This cover closes the gear room of a small outdoor steering servo, guides its output shaft and fixes the servo to a car by two 2 mm screws. From the shaft axis and the joint with the case below, those screws stand at y = 9.75 and -23.25; the shaft has a 5.77 mm journal at heights 6.35 to 8.0, a 4.6 mm neck above it and a spline from 10.1; gear pins of 1.2 and 1.0 mm end at (0, -7.2, 9.2) and (3.15, -13.2, 3.8); and the case's four 1.5 mm holes lie at x = ±5.5, y = 5.5 and -19. At each end the case has a locating lip 0.8 mm high and 5.91 mm in radius, about y = 0 and -13.5, and just outside the lips a 0.5 mm seal cord runs all round, for a flat rim to squeeze. An 11.3 mm wheel turns on the longer pin at heights 2.6 to 4.3, and the motor's pinion, which ends at (0, -14.2, 2.35), must be kept on its shaft. The horn pushes sideways with 17.7 N at height 11.55, a 28° wide lug on the 11.4 mm output wheel, pointing to +y at mid-travel and with its top at height 8.7, must be stopped at 95° each way under 0.177 N·m, water must stay out, and 200,000 a year come from moulds that open straight.

The cover is both bearing and lid, so it is one ABS moulding, parted under its tabs. Walls are about 1.05 mm.

A boss under the roof gives the shaft two lands: a 5.85 mm bore for the journal and a 4.68 mm bore for the neck. Between them the wide bore continues as a gland 1.1 mm high for a 4.6 × 0.8 mm O-ring, squeezed by 22%. One stepped core forms all of it, so the lands stay in line. Two 20° ribs beside the boss catch the lug.

Blind sockets hold the tops of both pins. A pimple 0.25 mm high over the longer pin leaves 0.7 mm of plastic above its socket.

The mounting tabs are 1.8 mm thick. A crosswise push on the horn twists them with 17.7 × 10.25 = 181 N·mm. Shared by two tabs, that is 91 / (0.3 × 11 × 1.8²) = 8.5 MPa of shear at the root. Pilot holes of 1.15 mm take 1.4 mm thread-forming screws from below.

The model, in CadQuery:

```python
"""Top cover. The shaft axis is x = y = 0; z = 0 is the servo's base, 18.2 below the joint with the case."""

import cadquery as cq
from math import cos, radians, sin, sqrt

WIDTH, LENGTH, CORNER, EDGE, SEAM_BREAK = 14.0, 27.5, 1.0, 0.4, 0.12
UPPER_SEAM = 18.2
DECK = 24.0
TURRET = 28.0
WALL = 1.05
FLOOR = 1.1
DRAFT = 0.6
INNER_BLEND = 0.3
FILM = 0.1  # depth of the field for the deck's label
SPAN = LENGTH - WIDTH  # between the centres of the two round ends of the inside
CASE_Y, REAR = -SPAN / 2, WIDTH / 2
ROOM_R = WIDTH / 2 - WALL  # the inside at the joint with the case
ROOF_T = 0.95
CEILING = DECK - FLOOR - FILM
ROOF = TURRET - ROOF_T
TAB_Z, TAB_T, TAB_L, TAB_ROOT, TAB_TIP, TAB_CORNER, TAB_EDGE = 19.5, 1.8, 5.75, 11.4, 9.8, 0.8, 0.25
MOUNT_HOLE, MOUNT_PITCH = 2.6, 33.0  # for 2 mm screws
LOBE_R, ROOT_BLEND, LOBE_BLEND = WIDTH / 2 - 0.06, 0.3, 0.5
SMALL_LOBE_R = 3.6
COLLAR_D, COLLAR_H, PIMPLE_D, PIMPLE_H, COLLAR_SLANT = 6.4, 0.3, 2.5, 0.25, 35
DIMPLE_Y, DIMPLE_D, DIMPLE_DEPTH, PIP_D, PIP_H = -4.6, 2.1, 0.25, 0.8, 0.2
FIELD_W, FIELD_L, FIELD_Y = 11.2, 7.2, -15.0
SCREW_INSET = 1.5
SCREW_CLEAR, SCREW_PILOT, PILOT_DEPTH = 1.5, 1.15, 4.3
SCREWS = [(x * (WIDTH / 2 - SCREW_INSET), CASE_Y + y * (LENGTH / 2 - SCREW_INSET)) for x in (1, -1) for y in (1, -1)]
LEAD_IN = 0.3
GLAND_D = 5.85
GLAND_TOP = 27.3
SEAL_BOSS_D = 7.9
PIN_OFFSET = 7.2
MESH_1_CENTRES, MESH_1_Z, MESH_1_FACE = 3.3, 19.45, 1.0
MESH_2_CENTRES = 6.8
MESH_4_Z = 20.8
MESH_5_Z, MESH_5_FACE = 22.75, 3.0
THRUST = 0.12
END_PLAY = 0.1
OUTPUT_AXIS, MIDDLE_AXIS, MOTOR_AXIS = (0, 0), (0, -PIN_OFFSET), (0, -14.2)
REACH = MIDDLE_AXIS[1] - MOTOR_AXIS[1]
ALONG = (MESH_2_CENTRES**2 - MESH_1_CENTRES**2 + REACH**2) / (2 * REACH)
FIRST_AXIS = (sqrt(MESH_2_CENTRES**2 - ALONG**2), MIDDLE_AXIS[1] - ALONG)
MIDDLE_PIN_D, MIDDLE_PIN_L, MIDDLE_PIN_Z, MIDDLE_BOSS_D = 1.2, 12.0, 15.4, 3.2
FIRST_PIN_D = 1.0
FIRST_PIN_L = 5.0
FIRST_PIN_Z = 17.0
FIRST_BOSS, FIRST_TOP_D = (FIRST_AXIS[0] + 0.2, FIRST_AXIS[1] - 0.45), 2.8  # set back from the wheel on the longer pin
SOCKET_PLAY = 0.02
FIRST_SOCKET_PLAY = 0.08
SOCKET_ROOM = 0.15
FIRST_HUB = (UPPER_SEAM + END_PLAY / 2, MESH_1_Z + MESH_1_FACE)
FOURTH_HUB = (MESH_4_Z, MESH_5_Z + MESH_5_FACE + 2 * THRUST)
SPLINE_D = 4.6
JOURNAL_PLAY = 0.08
WELL_DEPTH = 1.2
GEAR_TOP = MESH_5_Z + MESH_5_FACE
SEAL_BOSS_Z = GEAR_TOP - WELL_DEPTH + END_PLAY
LUG_ROOM = 0.15
LUG_ANGLE = 28
STOP_ANGLE = 20
TRAVEL, OVERTRAVEL = 90, 5  # degrees each way
PINION_Z = 19.3
PINION_L = 1.25
KEEPER_D, STACK_PLAY = 1.6, 0.25  # the post over the motor's pinion, and the room between them, so that the joint closes
RIB_T = 1.2
RIB_END = ROOM_R + WALL / 3  # ribs run this far into the side walls


def level(z):
    return cq.Workplane("XY", origin=(0, 0, z))


def inside(radius, z):
    """The round-ended outline of the gear room."""
    return level(z).center(0, CASE_Y).slot2D(SPAN + 2 * radius, 2 * radius, 90)


def outside(z):
    outline = cq.Sketch().rect(WIDTH, LENGTH).vertices().fillet(CORNER)
    return level(z).center(0, CASE_Y).placeSketch(outline)


def discs(places, d, z):
    return level(z).pushPoints(places).circle(d / 2)


def sector(radii, start, sweep, z):
    angles = [radians(start + part * sweep) for part in (0, 0.5, 1)]
    inner, outer = ([(r * cos(a), r * sin(a)) for a in angles] for r in radii)
    return (
        level(z)
        .moveTo(*inner[0])
        .lineTo(*outer[0])
        .threePointArc(outer[1], outer[2])
        .lineTo(*inner[2])
        .threePointArc(inner[1], inner[0])
        .close()
    )


def rim(part, axis, d, z):
    """The circular edges of diameter d about an axis, at height z."""
    centre = cq.Vector(*axis, z)
    return part.edges().filter(
        lambda e: e.geomType() == "CIRCLE" and abs(e.radius() - d / 2) < 0.02 and (e.Center() - centre).Length < 0.01
    )


def room(outline, height, blend):
    """The drafted space that a core leaves, rounded at its far end."""
    return outline.extrude(height, taper=DRAFT).faces(">Z").edges().fillet(blend)


def turret():
    """The two lobes, blended where they meet, with their rounded top edge."""
    # The centres of the blends lie LOBE_BLEND outside both lobes
    large, small = LOBE_R + LOBE_BLEND, SMALL_LOBE_R + LOBE_BLEND
    y = (small**2 - large**2 - PIN_OFFSET**2) / (2 * PIN_OFFSET)
    x = sqrt(large**2 - y**2)
    large_x, large_y = x * LOBE_R / large, y * LOBE_R / large
    small_x, small_y = x * SMALL_LOBE_R / small, -PIN_OFFSET + (y + PIN_OFFSET) * SMALL_LOBE_R / small
    plan = (
        level(DECK - FLOOR)
        .moveTo(large_x, large_y)
        .threePointArc((0, LOBE_R), (-large_x, large_y))
        .tangentArcPoint((-small_x, small_y), relative=False)
        .threePointArc((0, -PIN_OFFSET - SMALL_LOBE_R), (small_x, small_y))
        .tangentArcPoint((large_x, large_y), relative=False)
        .close()
    )
    return room(plan, TURRET - DECK + FLOOR, EDGE)


def root_blend(radius):
    """The cove between a lobe and the deck."""
    wall, foot = radius - 0.03, radius + ROOT_BLEND - 0.03
    sag = ROOT_BLEND * (1 - sqrt(0.5))
    return (
        cq.Workplane("XZ")
        .moveTo(foot, DECK)
        .threePointArc((wall + sag, DECK + sag), (wall, DECK + ROOT_BLEND))
        .lineTo(radius - ROOT_BLEND, DECK + ROOT_BLEND)
        .lineTo(radius - ROOT_BLEND, DECK - 0.2)
        .lineTo(foot, DECK - 0.2)
        .close()
        .revolve(360, (0, 0, 0), (0, 1, 0))
    )


cover = outside(TAB_Z).extrude(UPPER_SEAM - TAB_Z, taper=DRAFT)
cover = cover.union(outside(TAB_Z).extrude(DECK - TAB_Z, taper=DRAFT))
cover = cover.faces(">Z").edges().fillet(EDGE)
cover = cover.faces("<Z").edges().chamfer(SEAM_BREAK)
flat_deck = cover.faces(">Z").val()

# Mounting tabs
plan = (
    cq.Sketch()
    .polygon(
        [
            (-TAB_ROOT / 2, REAR - WALL / 2),
            (TAB_ROOT / 2, REAR - WALL / 2),
            (TAB_TIP / 2, REAR + TAB_L),
            (-TAB_TIP / 2, REAR + TAB_L),
            (-TAB_ROOT / 2, REAR - WALL / 2),
        ]
    )
    .vertices(">Y")
    .fillet(TAB_CORNER)
)
tab = level(TAB_Z).placeSketch(plan).extrude(TAB_T, taper=2 * DRAFT)
tab = tab.faces(">Z").edges("not <Y").fillet(TAB_EDGE)
tab = tab.cut(discs([(0, CASE_Y + MOUNT_PITCH / 2)], MOUNT_HOLE, TAB_Z).extrude(TAB_T, taper=-DRAFT))
sag = ROOT_BLEND * (1 - sqrt(0.5))
cove = (  # the cove at its root
    cq.Workplane("YZ", origin=(0, REAR - 0.03, TAB_Z + TAB_T))
    .moveTo(-ROOT_BLEND, ROOT_BLEND)
    .lineTo(-ROOT_BLEND, -ROOT_BLEND)
    .lineTo(ROOT_BLEND, -ROOT_BLEND)
    .lineTo(ROOT_BLEND, 0)
    .threePointArc((sag, sag), (0, ROOT_BLEND))
    .close()
    .extrude(TAB_ROOT / 2 - 2 * TAB_EDGE, both=True)
)
tab = tab.union(cove)
cover = cover.union(tab).union(tab.rotate((0, CASE_Y, 0), (0, CASE_Y, 1), 180))

# Turret with its collar, the pimple over the middle pin and the dimple between the lobes; the label's field
cover = cover.union(turret())
over_deck = cq.Solid.extrudeLinear(flat_deck.translate(cq.Vector(0, 0, -FILM)), cq.Vector(0, 0, FLOOR))
cover = cover.union(root_blend(LOBE_R).intersect(cq.Workplane(obj=over_deck)))
cover = cover.union(root_blend(SMALL_LOBE_R).translate((*MIDDLE_AXIS, 0)))
cover = cover.union(discs([OUTPUT_AXIS], COLLAR_D, TURRET).extrude(COLLAR_H, taper=COLLAR_SLANT))
cover = cover.union(discs([MIDDLE_AXIS], PIMPLE_D, TURRET).extrude(PIMPLE_H, taper=COLLAR_SLANT))
cover = cover.cut(discs([(0, DIMPLE_Y)], DIMPLE_D, TURRET).extrude(-DIMPLE_DEPTH, taper=COLLAR_SLANT))
cover = cover.union(discs([(0, DIMPLE_Y)], PIP_D, TURRET - DIMPLE_DEPTH).extrude(PIP_H))
field = cq.Sketch().rect(FIELD_W, FIELD_L).vertices().fillet(ROOT_BLEND)
cover = cover.cut(level(DECK).center(0, FIELD_Y).placeSketch(field).extrude(-FILM))

# Gear room
cover = cover.cut(room(inside(ROOM_R, UPPER_SEAM), CEILING - UPPER_SEAM, INNER_BLEND))
for axis, radius in ((OUTPUT_AXIS, LOBE_R), (MIDDLE_AXIS, SMALL_LOBE_R)):
    cover = cover.cut(room(discs([axis], 2 * (radius - WALL), CEILING - WALL), ROOF - CEILING + WALL, INNER_BLEND))

# The output's bearing: a wide land on the greased side of the seal and a narrow one over it; the two stop ribs
cover = cover.union(discs([OUTPUT_AXIS], SEAL_BOSS_D, SEAL_BOSS_Z).extrude(ROOF - SEAL_BOSS_Z, taper=-DRAFT))
stop, stop_z = TRAVEL + OVERTRAVEL + LUG_ANGLE / 2, GEAR_TOP + LUG_ROOM
for start in (90 + stop, 90 - stop - STOP_ANGLE):
    rib = sector((SEAL_BOSS_D / 2 - 0.2, LOBE_R - WALL + 0.2), start, STOP_ANGLE, stop_z)
    cover = cover.union(rib.extrude(ROOF - stop_z + INNER_BLEND))
cover = cover.cut(discs([OUTPUT_AXIS], SPLINE_D + JOURNAL_PLAY, SEAL_BOSS_Z).extrude(TURRET))
cover = cover.cut(discs([OUTPUT_AXIS], GLAND_D, SEAL_BOSS_Z).extrude(GLAND_TOP - SEAL_BOSS_Z))
cover = rim(cover, OUTPUT_AXIS, GLAND_D, SEAL_BOSS_Z).chamfer(LEAD_IN)

# Sockets for the tops of the gear pins; the first pin's is tied to the wall by a rib
middle_z, first_z = FOURTH_HUB[1] + END_PLAY, FIRST_HUB[1] + END_PLAY
cover = cover.union(discs([MIDDLE_AXIS], MIDDLE_BOSS_D, middle_z).extrude(ROOF - middle_z, taper=-DRAFT))
cover = cover.union(discs([FIRST_BOSS], FIRST_TOP_D, first_z).extrude(CEILING - first_z, taper=-DRAFT))
cover = cover.union(
    level(first_z + LEAD_IN)
    .moveTo((FIRST_BOSS[0] + RIB_END) / 2, FIRST_BOSS[1])
    .rect(RIB_END - FIRST_BOSS[0], RIB_T)
    .extrude(CEILING - first_z)
)
for axis, d, z, top in (
    (MIDDLE_AXIS, MIDDLE_PIN_D + SOCKET_PLAY, middle_z, MIDDLE_PIN_Z + MIDDLE_PIN_L),
    (FIRST_AXIS, FIRST_PIN_D + FIRST_SOCKET_PLAY, first_z, FIRST_PIN_Z + FIRST_PIN_L),
):
    cover = cover.cut(discs([axis], d, z).extrude(top + SOCKET_ROOM - z))
    cover = rim(cover, axis, d, z).chamfer(LEAD_IN / 2)

# The post that keeps the pinion on the motor shaft
keeper_z = PINION_Z + PINION_L + STACK_PLAY
cover = cover.union(discs([MOTOR_AXIS], KEEPER_D, keeper_z).extrude(CEILING - keeper_z, taper=-DRAFT))

# Pilot holes for the case screws
cover = cover.cut(discs(SCREWS, SCREW_PILOT, UPPER_SEAM).extrude(PILOT_DEPTH, taper=DRAFT))
cover = cover.cut(discs(SCREWS, SCREW_CLEAR, UPPER_SEAM).extrude(LEAD_IN, taper=45))

result = cover
```
